A small gear motor with an upright lead screw raises the lidar of a floor robot. It stands in a socket that is open above, and this part keeps it down. Datum: the motor's axis, at its upper face.
- Motor: 12 × 10 mm in plan. A 4 mm lead screw rises from it and turns.
- Two chassis posts end level with the motor's face, at (12, 0) and (0, 11) mm. They take 2.9 mm tapping screws.
- If the lidar jams on its way down, the screw pulls the motor up with 25 N.
- The lidar's carriage comes down to 15 mm above the motor's face.
- 300,000 a year; fitted from above.

Motor face and posts are level, so a flat plate does the job. Its outline is a belt round the three points, with a 6 mm radius at the motor and 3.6 mm at the screws.

The pull of 25 N acts about 8 mm from the line through both screws, which makes 200 N mm. Across that line, less the screw holes, a 2 mm plate is some 17 mm wide. The stress is 200/(17 × 2²/6) = 18 MPa, well below acetal's yield.

A 5 mm hole lets the lead screw turn with 0.5 mm of clearance all round and still covers most of the motor's face. The screw holes are 3.3 mm. Injection moulding gives outline and holes at once, in a mould without slides.

The model, in CadQuery:

```python
"""Lift clamp. Holds the lidar's gear motor down in its socket.

X and Y count from the robot's centre, so the motor's axis is at (112, 50); z = 0 is the motor's upper face.
"""

from math import acos, atan2, cos, degrees, dist, radians, sin
import cadquery as cq

WALL = 2
CLEAR = {2: 2.3, 2.2: 2.5, 2.9: 3.3, 3: 3.3, 3.5: 3.9}
TURRET_X = 90
LEAD_SCREW = (22, 50)
LIFT_CLAMP_SCREWS = [(124, 50), (112, 61)]


def polar(r, angle, centre=(0, 0)):
    return centre[0] + r * cos(radians(angle)), centre[1] + r * sin(radians(angle))


def belt(circles):
    """The outline of a belt drawn anticlockwise round circles (x, y, r)."""
    pairs = list(zip(circles, [*circles[1:], circles[0]]))
    normals = [degrees(atan2(b[1] - a[1], b[0] - a[0]) - acos((a[2] - b[2]) / dist(a[:2], b[:2]))) for a, b in pairs]
    outline = cq.Workplane("XY").moveTo(*polar(circles[0][2], normals[0], circles[0]))
    for (a, b), n, following in zip(pairs, normals, [*normals[1:], normals[0]]):
        turn = (following - n) % 360
        outline = outline.lineTo(*polar(b[2], n, b)).threePointArc(
            polar(b[2], n + turn / 2, b), polar(b[2], following, b)
        )
    return outline.close()


LIFT_MOTOR = (TURRET_X + LEAD_SCREW[0], LEAD_SCREW[1])

clamp = (
    belt([(*LIFT_MOTOR, 6), (*LIFT_CLAMP_SCREWS[0], 3.6), (*LIFT_CLAMP_SCREWS[1], 3.6)])
    .pushPoints([LIFT_MOTOR])
    .circle(5 / 2)
    .pushPoints(LIFT_CLAMP_SCREWS)
    .circle(CLEAR[2.9] / 2)
    .extrude(WALL)
)

result = clamp
```
